A small area of the incubator's chamber floor is kept cool so that surplus moisture condenses there. This part leads room air from a fan at the back to the opening below that area.

Datum: the centre of the opening, on the underside of the steel deck.

- The opening is 114 mm across. A 2 mm partition above it runs left to right through the centre; it starts at the deck's top face, 1.5 mm above the datum. Air must rise only behind the partition; it returns in front, and leaves through floor slots centred 105 mm forward.
- The fan is an 80 mm type, centred 14 mm left and 66 mm down, with its front face 350.5 mm back. A foam gasket, 88 mm square, 3 mm thick and with a 75 mm bore, seals it and should be squeezed by about 1 mm.
- A cross member passes below, between 305 and 345 mm back, with its top 112.5 mm down.

The fan is carried elsewhere. Air enters at room temperature, from 18 °C. Annual need: 1,500.

Supply air and returning air pass through the same round opening, so the duct has to end exactly at its partition. I fold an open-topped tray from 1 mm galvanised sheet and weld it under the deck, which forms its lid. Its corners stand open after folding and are welded shut too, since they would leak. It is powder-coated with the housing.

The front wall stands directly below the partition. Fan air should reach only the rear half, and the front half stays open to the floor slots. A wall that ends at the deck's underside stops 1.5 mm short of the partition, and lets fan air leak forward through a slit of 114 × 1.5 mm = 171 mm². The front wall therefore has a tongue 113 mm wide and 1.5 mm high, which stands up through the opening to the partition. The 0.5 mm left at each end lets it enter the opening, and leaks through only 2 × 0.5 × 1.5 mm = 1.5 mm².

The tray is 130 mm wide, which leaves 7 mm beside the opening. Its depth of 111.5 mm passes 1 mm above the cross member. Inside, that gives 128 × 110 mm = 14,000 mm², against about 5,100 mm² in half the opening, so the duct isn't the bottleneck.

The rear wall is 348.5 mm back, which squeezes the gasket by 1 mm. Its 75 mm hole matches the gasket's bore and is offset 14 mm with the fan.

CAD program (CadQuery, mm):

```python
"""Cooling duct. The origin is on its underside, 111.5 mm below the brief's datum; x runs right, y back and z up."""

import cadquery as cq

ZC = 626  # middle of the chamber
THIN = 1
DECK_Z = 156
FAN = (-14, -536)
FAN_BORE = 77
PAN_Y = 235
DUCT_W = 130
DUCT_Z = 44.5
DUCT_END = 583.5
DECK_T = 1.5
TONGUE_W = 113  # the deck's opening is 114 across


def folded(size, height, t, width):
    """A channel: its section lies in y and z, its width along x."""
    inside = (
        cq.Workplane("XY", origin=(0, 0, t))
        .box(width, size - 2 * t, height, centered=(True, True, False))
        .edges("|X and <Z")
        .fillet(t)
    )
    return (
        cq.Workplane("XY")
        .box(width, size, height, centered=(True, True, False))
        .edges("|X and <Z")
        .fillet(2 * t)
        .cut(inside)
    )


def tray(w, d, t, height):
    """A plate on z = 0 with flanges on all four sides, by its outside sizes; the corners stay open."""
    inset = 2 * t + 0.3
    sides = folded(w, height, t, d - 2 * inset).rotate((0, 0, 0), (0, 0, 1), 90)
    return folded(d, height, t, w - 2 * inset).union(sides)


length = DUCT_END - PAN_Y
fan_hole = (
    cq.Workplane("XZ", origin=(FAN[0], length, ZC + FAN[1] - DUCT_Z))
    .circle((FAN_BORE - 2) / 2)
    .extrude(3, both=True)
)
# closes the front wall to the partition, through the deck's opening
tongue = cq.Workplane("XY", origin=(0, THIN / 2, DECK_Z - DUCT_Z)).box(
    TONGUE_W, THIN, DECK_T, centered=(True, True, False)
)

result = (
    tray(DUCT_W, length, THIN, DECK_Z - DUCT_Z)
    .translate((0, length / 2, 0))
    .union(tongue)
    .cut(fan_hole)
)
```
